We need the ring that ends the base drum of a painting robot and carries its first joint. Take the joint face as zero.

The drum is aluminium, 280 mm outside and 270 inside, and ends 16 mm below zero. On the joint face sits a 280 mm flange with a spigot 239.88 mm across and 3 mm long. Its ten M8 screws lie on a 256 mm circle and reach 13 mm below zero. The motor stands on the x side, and the two screws nearest to it lie 18 degrees to each side of x. The motor and gears hang from that flange and go in through your ring; their furthest corner is 119.6 mm from the axis.

The joint puts in up to 1,000 N m of torque and 400 N m of tilting. The air outside carries solvent mist, and the drum is kept under slight air pressure. We build 150 robots a year, with one ring in each.

The ring has to join a thin drum to a precise flange, and let the drive through. I turn it from a 6061-T6 ring blank, which welds to the aluminium drum.

The bore is 240 mm. That fits the flange's spigot and just clears the drive's corner at 119.6 mm radius. Only the top 6 mm has this size; below it the bore opens to 242, so little needs finishing after welding.

The body is 16 mm thick and flush with the drum at 280 mm. A 3 mm step, 269.8 mm across, centres it in the drum for the weld.

Ten M8 threads run right through on the 256 mm circle. They open into the drum, so the screws go in with thread lock and the flange is bedded in liquid gasket, to keep the air in. At 1,000 N m each screw has to hold 1,000 / 0.128 / 10 = 780 N, which friction carries at 20 N m of tightening. Tilting adds 4 × 400 / (10 × 0.256) = 625 N of pull. The seat and threads are cut after welding, so that distortion is removed.

Welding also softens the metal round the threads, to about 100 MPa in shear. So the screws get 20 N m and no more, whatever their class. That clamps with 20 / (0.2 × 0.008) = 12,500 N each, where even a friction of 0.1 needs only 780 / 0.1 + 625 = 8,400 N. It loads the 13 mm of thread with 12,500 / (0.75 × π × 8 × 13) = 51 MPa.

The model, in CadQuery:

```python
"""Drum ring."""

import cadquery as cq

WELD_GAP = 0.1  # between the step and the drum's inside, on the radius; the weld isn't drawn
LEAD = 0.5  # lead-in chamfer

DRUM_R = 140
DRUM_T = 5
RING_T, RING_BORE, RING_SEAT, RING_STEP = 16, 120, 6, 3
RING_SCREWS = (128, 18, 360, 10)  # radius, first angle, sweep, count

step = DRUM_R - DRUM_T - WELD_GAP
part = (
    cq.Workplane("XZ")
    .polyline([
        (RING_BORE, -LEAD),
        (RING_BORE + LEAD, 0),
        (DRUM_R - LEAD, 0),
        (DRUM_R, -LEAD),
        (DRUM_R, -RING_T),
        (step, -RING_T),
        (step, -RING_T - RING_STEP + 1),
        (step - 1, -RING_T - RING_STEP),
        (RING_BORE + 1, -RING_T - RING_STEP),
        (RING_BORE + 1, -RING_SEAT),
        (RING_BORE, -RING_SEAT),
    ])
    .close()
    .revolve(360, (0, 0), (0, 1))
)
screw_holes = (
    cq.Workplane("XY")
    .polarArray(*RING_SCREWS)
    .circle(8 / 2)
    .extrude(-(RING_T + RING_STEP))
)

result = part.cut(screw_holes)
```
